- Gives a granite measuring table an M8 thread for clamping workpieces.
- Datum: the table's lapped top face, on the hole's axis.
- The stone has a flat-bottomed hole, 14 mm in diameter and 20.3 mm deep. Stone can't be threaded, and cracks if something is forced into it.
- Nothing may stand above the lapped face, or workpieces will rock.
- Pull along the axis: up to 1,500 N, as much as the heaviest workpiece weighs. It comes from tightening the clamp's screw, which also applies a torque; the weight itself rests on the stone.
- Damp hands, coolant traces and cleaning fluid reach it.
- Twelve in each machine, 1,800 a year.

A press fit would crack the stone, so the insert is bonded. It is 13.9 mm in diameter, which leaves 0.05 mm all round for adhesive. At 20 mm long, it rests on the hole's floor with its top 0.3 mm below the lapped face.

The straight parts of its side give about 700 mm² of bond, so 1,500 N loads the adhesive to 2.1 MPa. A groove 3 mm wide and 0.8 mm deep fills with adhesive and keys the insert to it; the stone's hole is plain, so on that side the bond alone holds. Between groove and thread 2.1 mm of metal remains.

An M8 screw pulls with 1,500 N at about 2.4 N m (0.2 × 8 mm × 1,500 N), and that torque adds at most 0.5 MPa to the bond. A key can reach 25 N m: the screw then pulls with 15,600 N, which loads the adhesive to 22 MPa and may tear the insert out. The table therefore needs a notice that limits clamp screws to 2.4 N m.

Stainless steel 303 resists coolant and cuts freely, which matters at 1,800 a year: outside, groove, chamfers and the through M8 thread all come off one lathe from bar.

The part in FreeCAD (millimetres):

```python
"""Table insert. z = 0 is its top face, which lies 0.3 mm below the table's lapped face; z points up."""

import FreeCAD as App
import Part
from FreeCAD import Vector

INSERT_D = 14
INSERT_L = 20
INSERT_GROOVE = (10, 13)


def rim(shape, z):
    """The edges centred at this height."""
    return [e for e in shape.Edges if abs(e.CenterOfMass.z - z) < 0.001]


def make_table_insert():
    r, (high, deep) = INSERT_D / 2 - 0.05, INSERT_GROOVE
    body = Part.makeCylinder(r, INSERT_L, Vector(0, 0, -INSERT_L))
    body = body.makeChamfer(0.5, rim(body, -INSERT_L))
    body = body.makeChamfer(0.3, rim(body, 0))

    groove = Part.makeCylinder(r + 1, deep - high, Vector(0, 0, -deep))
    groove = groove.cut(Part.makeCylinder(r - 0.8, deep - high, Vector(0, 0, -deep)))
    # M8 thread, right through
    hole = Part.makeCylinder(8 / 2, INSERT_L + 2, Vector(0, 0, -INSERT_L - 1))
    return body.cut(groove).cut(hole)


result = make_table_insert()
Part.show(result)
```
